Each motor must show its type, ratings and serial number for as long as it is in service. The text needs an area of at least 35 × 17 mm.

The place for it is one side of an anodised aluminium housing. The side is 65.5 mm long, and along its middle runs a smooth strip 23.5 mm wide between two bands of fine grooves. The grooves are 0.06 mm deep and would let water creep under anything laid over them.

The surface reaches about 100 °C and is hosed down and splashed with oil. The next motor stands some 6 mm away, so the marking should stay nearly flush. 50,000 a year, each with its own serial number.

Self-adhesive polyester film, PET, takes individual print and withstands water, oil and 100 °C. Engraving the housing would also last, but it would cut through the anodising.

The label is 40 × 20 mm. That holds the text with a margin and leaves 1.75 mm of smooth metal on each side before the grooves, so the whole edge sticks down even if it is laid on slightly askew.

The corners have a radius of 1.5 mm, because a sharp corner is where a label starts to lift under a water jet. At 0.1 mm thick the film follows the surface and takes almost nothing from the gap to the next motor. It is die-cut on its backing, ready to print and peel.

The part in CadQuery (millimetres):

```python
"""Rating label."""

import cadquery as cq

LABEL_T = 0.1
RATING = (40, 20)

result = (
    cq.Workplane("XY")
    .box(RATING[0], RATING[1], LABEL_T, centered=(True, True, False))
    .edges("|Z")
    .fillet(1.5)
)
```
